- The boot presses this piece of a motorcycle gear lever; struck by a rock, it folds rearward.
- Datum: the upright axis of the hinge pin.
- Boot: a grip parallel to the shift shaft, 20 mm long or more, 17 to 23 mm ahead of the pin, ending at most 50 mm outboard.
- Pin: 5.95 mm, with 19.5 mm between its 9.5 mm head above and a 0.7 mm retaining ring below, which needs 12 mm of room and shelter.
- Arm's head: 13.7 mm wide, nose radius 7.2 mm. Its stops bear 7.5 mm ahead of the pin, 6 mm inboard at rest and 6 mm outboard (on the tip) after 85 degrees.
- A spring leg presses forward 14.5 mm outboard.
- Loads: 200 N on the grip's middle, any way across it, or inward on its end.
- 5,000 a year; other grip offsets follow in small lots. Mud, water; low mass.

Because offsets will vary in small lots, I machine this from 6061-T6 flat bar and make no dies. The 19 mm barrel stands 20 mm ahead of the pin and ends 45 mm outboard. Diamond knurl, parted by grooves, grips a muddy boot. A 12.7 mm bore takes out about 9.5 g, and the wall under a groove still sees less than 10 MPa from 200 N at mid-grip.

Two cones, concentric with the barrel so that they can be turned with it, spread the load into the body. A 14 mm pocket leaves 3.1 mm wings and 0.3 mm of play on the head. Its flat floor, 7.5 mm from the pin, serves both stops, so a lip carries it inboard past the pin to meet the rest stop.

The lower wing has a seat 12.5 mm across and 0.8 mm deep, which sinks the ring and leaves 19.4 mm for the pin to grip. The pocket is milled last, so that solid metal backs the wings until then. Orange anodising finishes it.

The model, in FreeCAD:

```python
"""Toe tip. The origin is on the hinge pin's axis, midway between the wings: x points up along the pin, y ahead, z outboard.

In the comments, "down" and "below" therefore mean inboard.
"""

from math import cos, radians, sin, tan
import FreeCAD as App
import Part
from FreeCAD import Vector

EDGE_BREAK = 0.3
PIVOT_D = 6
HEAD_W = 13.7
STOP = 7.5
OFFSET, TIP_H = 20, 45
BARREL_D, BARREL_L, BARREL_CHAMFER = 19, 25, 1.5
BORE_D, BORE_DEPTH, DRILL_POINT = 12.7, 27, 140
BANDS, BAND_PITCH, GROOVE_W, GROOVE_DEPTH = 4, 6.3, 2, 0.8  # a groove below each band of knurl
KNURL_TEETH, KNURL_PITCH, KNURL_DEPTH = 36, 1.7, 0.6  # points round the barrel and their spacing along it: a 90 degree diamond knurl, 1.2 across the flutes
CONE_D, SHOULDER_SLOPE = 29, 18  # a 45 degree cone, then a flatter one
TIP_W, WING_R, WING_EDGE_R = 20.2, 8.5, 1
BACK_SLOPE = 45
BELLY_SLOPE, LIP_Y, LIP_R = 50, 7.5, 3  # the belly ends in a lip that carries the stop face down past the pivot
ARCH_TOP, END_PLAY = 16, 0.3
SEAT_D, SEAT_DEPTH = 12.5, 0.8  # sinks the circlip, with room to spread it
FOOT = TIP_H - BARREL_L
SHOULDER, FIRST_GROOVE = FOOT - (CONE_D - BARREL_D) / 2, FOOT + GROOVE_W / 4
POCKET_W = HEAD_W + END_PLAY


def polar(r, angle, start=(0, 0)):
    return start[0] + r * cos(radians(angle)), start[1] + r * sin(radians(angle))


def drill_point(d):
    return d / 2 / tan(radians(DRILL_POINT / 2))


def polygon(corners):
    return Part.Face(Part.makePolygon(corners + corners[:1]))


def turned(profile):
    """A solid of revolution about the barrel's axis, from (radius, z) points."""
    face = polygon([Vector(x, OFFSET, z) for x, z in profile])
    return face.revolve(Vector(0, OFFSET, 0), Vector(0, 0, 1), 360)


def tip_outline(back_l, belly_l):
    """The tip seen along the pivot: sloping belly, lip, round wing and sloping back, drawn to these lengths."""
    lip, back = (LIP_Y, -WING_R), polar(WING_R, BACK_SLOPE + 90)
    lip_l = LIP_R * tan(radians(BELLY_SLOPE / 2))  # from the sharp corner to the ends of its rounding
    lip_start, lip_end = (LIP_Y - lip_l, -WING_R), polar(lip_l, BELLY_SLOPE, lip)
    lip_middle = polar(LIP_R, BELLY_SLOPE / 2 - 90, (LIP_Y - lip_l, LIP_R - WING_R))
    belly_end = polar(belly_l, BELLY_SLOPE, lip)
    back_end = polar(back_l, BACK_SLOPE, back)

    def points(*yz):
        return [Vector(-TIP_W / 2, y, z) for y, z in yz]

    edges = [
        Part.LineSegment(*points((0, -WING_R), lip_start)).toShape(),
        Part.Arc(*points(lip_start, lip_middle, lip_end)).toShape(),
        *Part.makePolygon(points(lip_end, belly_end, (belly_end[0], 2 * TIP_H),
                                 (back_end[0], 2 * TIP_H), back_end, back)).Edges,
        Part.Arc(*points(back, (-WING_R, 0), (0, -WING_R))).toShape(),
    ]
    return Part.Face(Part.Wire(edges))


def knurl():
    """A rod covered with diamond points, from the lowest groove to past the end of the barrel."""
    # The wheels leave the flanks along helices; they are drawn flat
    columns, rows = 2 * KNURL_TEETH, int(2 * BARREL_L / KNURL_PITCH) + 1

    def corner(i, j):  # points and troughs alternate like the squares of a chessboard
        r = BARREL_D / 2 if (i + j) % 2 else BARREL_D / 2 - KNURL_DEPTH
        x, y = polar(r, 360 * i / columns, (0, OFFSET))
        return Vector(x, y, FIRST_GROOVE + j * KNURL_PITCH / 2)

    flanks = [[corner(i, j), corner(i + side, j), corner(i, j + way)]
              for i in range(columns) for j in range(rows + 1) if (i + j) % 2
              for side in (-1, 1) for way in (-1, 1) if 0 <= j + way <= rows]
    ends = [[corner(i, j) for i in range(columns)] for j in (0, rows)]
    return Part.Solid(Part.Shell([polygon(corners) for corners in flanks + ends]))


r, bore, floor = BARREL_D / 2, BORE_D / 2, TIP_H - BORE_DEPTH
reach = OFFSET + 2 * WING_R
rim = SHOULDER - (reach - CONE_D / 2) * tan(radians(SHOULDER_SLOPE))

# the two cones below the barrel
tip = turned([(0, -reach), (reach, -reach), (reach, rim), (CONE_D / 2, SHOULDER), (0, FOOT + r)])

# flat sides and outline, with round edges
slab = tip_outline(2 * WING_R, TIP_H).extrude(Vector(TIP_W, 0, 0))
side_edges = [edge for edge in slab.Edges
              if abs(edge.CenterOfMass.x) > TIP_W / 4 and edge.CenterOfMass.z < FOOT]
slab = slab.makeFillet(WING_EDGE_R, side_edges)
tip = tip.common(slab)

# arched pocket, open to the back and below; its floor is the stop face
half_w = POCKET_W / 2
spring = ARCH_TOP - half_w
left, right = Vector(-half_w, STOP, spring), Vector(half_w, STOP, spring)
arch = Part.Arc(right, Vector(0, STOP, ARCH_TOP), left).toShape()
sides = Part.makePolygon([left, Vector(-half_w, STOP, -ARCH_TOP), Vector(half_w, STOP, -ARCH_TOP), right])
pocket = Part.Face(Part.Wire([arch, *sides.Edges])).extrude(Vector(0, -reach, 0))
tip = tip.cut(pocket)

# pivot hole, with a lead-in for the pin and a seat for the circlip
hole = Part.makeCylinder(PIVOT_D / 2, TIP_W, Vector(-TIP_W / 2, 0, 0), Vector(1, 0, 0))
lead_in = Part.makeCone(PIVOT_D / 2 + EDGE_BREAK, PIVOT_D / 2, EDGE_BREAK, Vector(TIP_W / 2, 0, 0), Vector(-1, 0, 0))
seat = Part.makeCylinder(SEAT_D / 2, SEAT_DEPTH, Vector(-TIP_W / 2, 0, 0), Vector(1, 0, 0))
tip = tip.cut(hole).cut(lead_in).cut(seat)

# knurled barrel with its bore, chamfered end and grooves
turning = turned(
    [(0, floor - drill_point(BORE_D)), (bore, floor), (bore, TIP_H - EDGE_BREAK), (bore + EDGE_BREAK, TIP_H),
     (r - BARREL_CHAMFER, TIP_H), (r + 1, TIP_H - BARREL_CHAMFER - 1), (r + 1, TIP_H + r), (0, TIP_H + r)])
grooves = [Part.makeTorus(r - GROOVE_DEPTH + GROOVE_W / 2, GROOVE_W / 2,
                          Vector(0, OFFSET, FIRST_GROOVE + i * BAND_PITCH), Vector(0, 0, 1))
           for i in range(BANDS)]
result = tip.fuse(knurl()).cut([turning] + grooves).removeSplitter()
Part.show(result)
```
